- Holds three cables at one end of a splice box and passes their pull into the lower shell.
- Datum: its top face, on the box's centreline; y inward from the end wall's nominal inner face, which leans in by 0.2 at this height.
- Cable axes: x −34.5, 22.5 and 44.5, 10 mm above the top face; sheaths 20 across.
- Each sheath is held down by its own hose clamp, band 9 × 0.6, centred at y 11.
- Behind each cable, at y 41.5, stands a post with an M5 stud and a nut below.
- Three M5 screws into the shell's bosses: x −55, 0 and 55, y 26.5.
- Side walls 128.5 apart; they meet the end wall in rounds of radius 1.75.
- 1,000 N toward the end wall, on any one cable.
- Damp, −40 to +65 °C; 60,000 a year.

Everything the plate holds lies in one plane, so it can stay flat: stainless steel 304, 4 mm thick, 126 × 49, stamped in a progressive die from strip as wide as the plate.

Each clamp's band goes round a bridge 10 mm wide between two slots. The slots are 11 long for the 9 mm band. The two close cables share the slot between them, which is 12 wide, so five slots serve three clamps. The strip between slots and front edge is 5 mm, above the 1.2 thicknesses, or 4.8, that the punches want.

The front edge stands 0.5 mm from the wall's nominal face, about 0.3 from the real one. Under pull the plate moves up to 0.25 mm in its screw holes, and the wall backs up the three screws once they give slightly. Both front corners are rounded to 2 mm: square ones would touch the rounds in the shell's corners after only 0.2 mm, before screws or edge bear, and would dig into them. Screws and studs all have 5.5 mm holes.

The part in CadQuery (millimetres):

```python
"""Anchor bracket. A plate whose top face is z = 0, slotted for the clamps' bands.
y counts from the middle of the box: the brief's datum, the end wall's nominal inner face, is at y = -159.5."""

import cadquery as cq

WALL = 3.5
STEP_Y = 163
PORTS = [(-34.5, 24.5, 23, 38, 0), (22.5, 19.5, 18, 33, 0), (44.5, 18.5, 16, 32, 3)]
BOLT_HOLE = 5.5
ANCHOR_W = 126
ANCHOR_L = 49
ANCHOR_T = 4
ANCHOR_Y = -STEP_Y + WALL + 0.5  # under cable pull this edge takes up its play and bears on the end wall
ANCHOR_R = 2  # keeps the front corners clear of the rounds of 1.75 in the shell's corners
ANCHOR_SCREW_X = 55
ANCHOR_SCREW_Y = -133
ANCHOR_SCREWS = [(i * ANCHOR_SCREW_X, ANCHOR_SCREW_Y) for i in (-1, 0, 1)]
CLAMP_Y = -148.5
BRIDGE_W, BAND_SLOT_W, BAND_SLOT_L, BAND_SLOT_R = 10, 6, 11, 1
BAND_SLOTS = [(x + i * (BRIDGE_W + BAND_SLOT_W) / 2, BAND_SLOT_W) for (x, *_), i in ((PORTS[0], -1), (PORTS[0], 1), (PORTS[1], -1), (PORTS[2], 1))]  # x, width
BAND_SLOTS += [((PORTS[1][0] + PORTS[2][0]) / 2, PORTS[2][0] - PORTS[1][0] - BRIDGE_W)]
POST_Y = -118  # 23 behind the sheath's end, so that tubes of 2.5 pass the post at a radius of 34
POSTS = [(x, POST_Y) for x, *_ in PORTS]

bracket = (
    cq.Workplane("XY", origin=(0, ANCHOR_Y, -ANCHOR_T))
    .box(ANCHOR_W, ANCHOR_L, ANCHOR_T, centered=(True, False, False))
    .faces("<Y")
    .edges("|Z")
    .fillet(ANCHOR_R)
)
for x, width in BAND_SLOTS:
    slot = (
        cq.Workplane("XY", origin=(x, CLAMP_Y, 0))
        .rect(width, BAND_SLOT_L)
        .extrude(-ANCHOR_T)
        .edges("|Z")
        .fillet(BAND_SLOT_R)
    )
    bracket = bracket.cut(slot)

bracket = (
    bracket.faces(">Z")
    .workplane(origin=(0, 0, 0))
    .pushPoints(ANCHOR_SCREWS + POSTS)
    .hole(BOLT_HOLE)
)

result = bracket
```
